This is the lower half of a plug-in obstacle sensor that stands on a drone's back and is fitted and removed by hand. Origin in the seam with the upper half, z up, front to -y, mm.

- Drone's cover: its top is at z -11.6. A socket at (0, -4) has a 10 bore tapering 0.5° a side, a flat 4.2 behind its centre, and a lower rim 7.4 down.
- Drone's button board, under that socket: top at z -19.2, 0.8 thick, with a window of 2.8 x 4.4 (x, y) at (±4.5, -4) for each barb. The socket for the pins stands on it at (0, -4), 5.6 x 2.4, up to z -14.8.
- Circuit board: 17 x 19 x 0.8, centred on (0, -2), underside at z -1.05, with 1.6 holes at (-6.2, 4.8) and (6.2, -8.8). Its pin header runs down through the socket at (0, -4); a spacer of 5.2 x 2.2 on the pins needs centring at z -11.6.
- Four infrared emitters: 3 across, axes at z 0, tips at y -17.2 and 13.2 on the centre line, and at x ±15.2 on y -1.9.
- Front cap: 21.6 x 14 inside, slips on ahead of y -10.3.
- Upper half: over each of the circuit board's two holes a tube of 1.6 bore, open at z -0.25 and closed at z 2.35.

It must survive rough pulling. 200,000 a year.

The plug is the hard part: it must locate, snap and let go. I mould it in one with the housing, in ABS, with a slide for each barb.

The plug is 9.8 mm across with the socket's taper and flat, so it fits one way round with 0.1 mm of play a side. Slits free a finger on each side, 3 mm wide at its root and 2.8 mm at its tip. Its barb stands 0.4 mm past the socket's bore, snaps under the rim, and has a sloped back so that a pull releases it. To pass the rim the finger bends in 0.42 mm at the barb and 0.5 mm at the underside of the button board. Were it round inside down to its tip, its inner corners would move from x 3.5 to 3.0 and foul the window, which begins at 3.1. So the inside of each finger is flat at x ±3.8 over its last 2 mm, which leaves 0.2 mm of room. The plug is hollow for the pins, and a tapered window at its top centres the header's spacer.

Above it, a neck 12.4 mm across and a foot 21 mm wide carry a housing 23 mm wide with 1.1 mm walls. It widens to 32 mm round the side emitters. The rim holds the lower halves of the side and rear eyes, 3.2 mm across. A spigot in front takes the cap. Two shouldered pegs carry the board and locate the upper half. The neck also has two grooved lugs.

The model, in build123d:

```python
"""Sensor base."""

import math
from build123d import *

CUT = Mode.SUBTRACT
KEEP = Mode.INTERSECT
WALL = 1.1
DRAFT = 1
RUN = 0.2  # play of moulded pivots, pegs and seats
NECK_Y, NECK_D, NECK_FOOT = -4, 12.4, 55.2  # where the obstacle sensor stands; NECK_FOOT and SENSOR_Z count from the drone's datum, 66.8 below the seam
SMALL_BOARD_T = 0.8
SENSOR_Z = 66.8
SENSOR_W = 23
SENSOR_H = 15.4
SENSOR_R = 4.3
SENSOR_BACK = 13.8
SENSOR_FRONT = -10.3
TAB_Y, TAB_W, TAB_L, TAB_H, DOME_Y, DOME_D, IR_D = -1.9, 32, 12.8, 6.4, -2.2, 5.2, 3
TAB_TIP = 9.4
SENSOR_FOOT, NECK_LUG = (21, -0.8, 6.2), (7.5, 3, 1.2)  # width, front and back; reach, width and groove
DOME_FLARE = 28
DOME_GAP = 0.15
WELL_D = 8.8
PLUG_D = 10
PLUG_FLAT = 4.2
PLUG_L = 7.4
PLUG_NOSE = 1.8
PLUG_FINGER = 3
PLUG_BARB = 0.4
SENSOR_PEGS = [(-6.2, 4.8), (6.2, -8.8)]
SENSOR_BOARD_Z = -0.25 - SMALL_BOARD_T
SPACER = (5.2, 2.2, 2.5)


def slope(degrees):
    return math.tan(math.radians(degrees))


def post(d, root, end, draft=DRAFT):
    """A round boss or core pin on the z axis, d across at its free end."""
    length = abs(end - root)
    plane = Plane((0, 0, root), x_dir=(1, 0, 0), z_dir=(0, 0, 1 if end > root else -1))
    return Solid.make_cone(d / 2 + length * slope(draft), d / 2, length, plane) if draft else Solid.make_cylinder(d / 2, length, plane)


def rod(d, start, end):
    """A cylinder on the x axis."""
    return Solid.make_cylinder(d / 2, abs(end - start), Plane((min(start, end), 0, 0), x_dir=(0, 1, 0), z_dir=(1, 0, 0)))


def block(x0, x1, y0, y1, z0, z1):
    return Solid.make_box(abs(x1 - x0), abs(y1 - y0), abs(z1 - z0), Plane((min(x0, x1), min(y0, y1), min(z0, z1))))


def inset(points, by):
    """The corners of a polygon whose sides have all moved inward."""
    ring = [Vector(p[0], p[1]) for p in points]
    turn = math.copysign(1, sum(a.cross(b).Z for a, b in zip(ring, ring[1:] + ring[:1])))
    moved = []
    for before, here, after in zip(ring[-1:] + ring, ring, ring[1:] + ring[:1]):
        m, n = (Vector(0, 0, turn).cross(side).normalized() for side in (here - before, after - here))
        moved.append(tuple(here + (m + n) * (by / (1 + m.dot(n))))[:2])
    return moved


def polygon(points, plane=Plane.XY):
    return Wire.make_polygon([plane.from_local_coords(p) for p in points])


def wedge(points, root, end, draft=DRAFT):
    """A polygon drawn along z; it is true at root and narrows toward end."""
    return Solid.make_loft([polygon(points, Plane.XY.offset(root)), polygon(inset(points, abs(end - root) * slope(draft)), Plane.XY.offset(end))], ruled=True)


def corners(x0, x1, y0, y1):
    return [(x0, y0), (x1, y0), (x1, y1), (x0, y1)]


def sensor_plug(d, top, length, draft=0.5):
    """The keyed, tapered shape of the sensor's plug, of its bore and of its socket."""
    with BuildSketch() as shape:
        Circle(d / 2)
        with Locations((0, PLUG_FLAT + (d - PLUG_D) / 2)):
            Rectangle(d, d, align=(Align.CENTER, Align.MIN), mode=CUT)
    return Solid.extrude_taper(Pos(0, NECK_Y, top) * shape.face(), (0, 0, -length), draft)


def sensor_barrel(side, by, front, back):
    with BuildPart() as barrel:
        with BuildSketch():
            Polygon(*corners(by - SENSOR_W / 2, SENSOR_W / 2 - by, front, back), align=None)
        extrude(amount=side * (SENSOR_H / 2 - by), taper=DRAFT)
        fillet(barrel.faces().sort_by(Axis.Z)[-1 if side > 0 else 0].edges().group_by(lambda e: round(abs(e.center().X), 1))[-1], SENSOR_R - by)
    return barrel.part


def sensor_form(side, wall):
    with BuildPart() as form:
        add(sensor_barrel(side, wall, SENSOR_FRONT + wall, SENSOR_BACK - wall))
        add(sensor_barrel(side, wall + 0.8, SENSOR_FRONT - 3.5 - 2 * wall, SENSOR_FRONT + 2))  # spigot for the cap
        half = [(SENSOR_W / 2 - 2, -TAB_L / 2 - 0.9), (TAB_W / 2, -TAB_TIP / 2), (TAB_W / 2, TAB_TIP / 2), (SENSOR_W / 2 - 2, TAB_L / 2 + 0.9)]
        tabs = wedge(inset(half + [(-x, -y) for x, y in half], wall), 0, side * (TAB_H / 2 - wall))
        tips = [edge for edge in tabs.edges() if abs(edge.tangent_at().Z) > 0.9 and abs(edge.center().X) > SENSOR_W / 2 + 1]
        add(Pos(0, TAB_Y) * tabs.fillet(2.5 - wall, tips))
        if side < 0:  # the round neck, and the wide foot behind it
            width, front, back = SENSOR_FOOT
            foot = NECK_FOOT - SENSOR_Z + wall
            add([Pos(0, NECK_Y) * post(NECK_D - 2 * wall, -4, foot), wedge(inset(corners(-width / 2, width / 2, front, back), wall), -4, foot)])
    return form.part


def board_peg(side, floor, seat, thickness):
    """A shouldered peg (below) or the tube that meets it (above): they hold a board and locate two halves."""
    if side < 0:
        return post(3.2, floor, seat) + post(1.4, seat, seat + thickness + 2, 0)
    return post(3.4, floor, seat + thickness) - post(1.4 + RUN, seat, seat + thickness + 2.6, 0)


def sensor_eyes():
    """The openings of the side and rear emitters."""
    sides = [Pos(0, TAB_Y) * rod(d, way * start, way * 17) for way in (-1, 1) for d, start in ((IR_D + 0.2, 14), (IR_D + 1.6, TAB_W / 2 - 0.3))]
    return [*sides, Rot(0, 0, 90) * rod(IR_D + 0.2, SENSOR_BACK - 2, SENSOR_BACK + 1)]


def spacer_window():
    """Centres the header's lower spacer on the plug"""
    x, y, foot = (SPACER[0] + RUN) / 2, (SPACER[1] + RUN) / 2, NECK_FOOT - SENSOR_Z
    return wedge(corners(-x, x, NECK_Y - y, NECK_Y + y), foot, foot + WALL + 0.5, -15)


def dome_skirt(gap):
    """For the upper half only: the flared skirt of its infrared receiver's dome, which passes through the roof; z = 0 is the roof's underside."""
    return post(DOME_D + 2 * gap, 0, WALL, DOME_FLARE)


def plug():
    """Two of its sides are slit free; their barbs snap under the cover's socket and let go with a pull"""
    foot, d, length = NECK_FOOT - SENSOR_Z, PLUG_D - RUN, PLUG_L - 0.7
    lip, end, r = foot - PLUG_L, foot - PLUG_L - PLUG_NOSE, PLUG_D / 2 - PLUG_L * slope(0.5)
    barb = [(r - 0.4, lip + 0.3), (r + PLUG_BARB, lip - 0.5), (r + PLUG_BARB, lip - 0.8), (r - 0.2, end), (r - 0.4, end)]
    fingers = block(-6, 6, NECK_Y - PLUG_FINGER / 2, NECK_Y + PLUG_FINGER / 2, end - 1, foot)
    with BuildPart() as piece:
        add(sensor_plug(d, foot, PLUG_L + PLUG_NOSE))
        add(Pos(0, NECK_Y) * Solid.revolve(Face(polygon(barb, Plane.XZ)), 360, Axis.Z) & fingers)
        nose = sensor_plug(d + 1, foot, length - 0.4, 0) + sensor_plug(d + 0.7, foot - length + 0.4, 0.8, 45)
        add(nose + fingers, mode=KEEP)
        add([wedge(corners(-6, 6, NECK_Y + way * (PLUG_FINGER / 2 - 0.1), NECK_Y + way * (PLUG_FINGER / 2 + WALL)), end - 0.5, foot, 0.5) for way in (-1, 1)], mode=CUT)
        add(sensor_plug(d - 2 * WALL - 0.2, foot, PLUG_L + PLUG_NOSE + 1, -0.5), mode=CUT)
        # the fingers' tips are flat inside, to clear the button board's window as they bend
        add(wedge(corners(-3.8, 3.8, NECK_Y - PLUG_FINGER, NECK_Y + PLUG_FINGER), end - 0.5, end + 2, 0.5), mode=CUT)
    return piece.part


side = -1

foot, roof = NECK_FOOT - SENSOR_Z, SENSOR_H / 2 - WALL
with BuildPart() as half:
    add(sensor_form(side, 0))
    with Locations(Pos(0, SENSOR_BACK - 0.5, 0) * Rot(-90, 0, 0)):
        add(post(5, 0, 0.8, 0) & block(-3, 3, 0, -3 * side, -1, 2))
    if side < 0:  # a grooved lug on each side of the neck
        reach, width, groove = NECK_LUG
        add(wedge(corners(-reach, reach, NECK_Y - width / 2, NECK_Y + width / 2), 0.5 - SENSOR_H / 2, foot))
        add([wedge(corners(way * (reach - 0.5), way * (reach + 1), NECK_Y - groove / 2, NECK_Y + groove / 2), -0.6 - SENSOR_H / 2, foot - 1, -DRAFT) for way in (-1, 1)], mode=CUT)
    add(sensor_form(side, WALL), mode=CUT)
    add(sensor_eyes(), mode=CUT)
    add([(Pos(x, y) * board_peg(side, SENSOR_H / 2 if side > 0 else foot, SENSOR_BOARD_Z, SMALL_BOARD_T)) & (sensor_form(side, WALL / 2) + block(-9, 9, -12, 9, -3, 3))
         for x, y in SENSOR_PEGS])
    if side > 0:  # upper half only: a well screens its infrared receiver from the emitters
        with Locations((0, DOME_Y)):
            add(post(WELL_D + 2 * WALL, roof + WALL / 2, SENSOR_BOARD_Z + SMALL_BOARD_T + 0.1, 0.5))
            add([post(WELL_D, -1, roof, 0.5), Pos(0, 0, roof) * dome_skirt(DOME_GAP)], mode=CUT)
    else:
        add(plug())
        add(spacer_window(), mode=CUT)

result = half.part
```
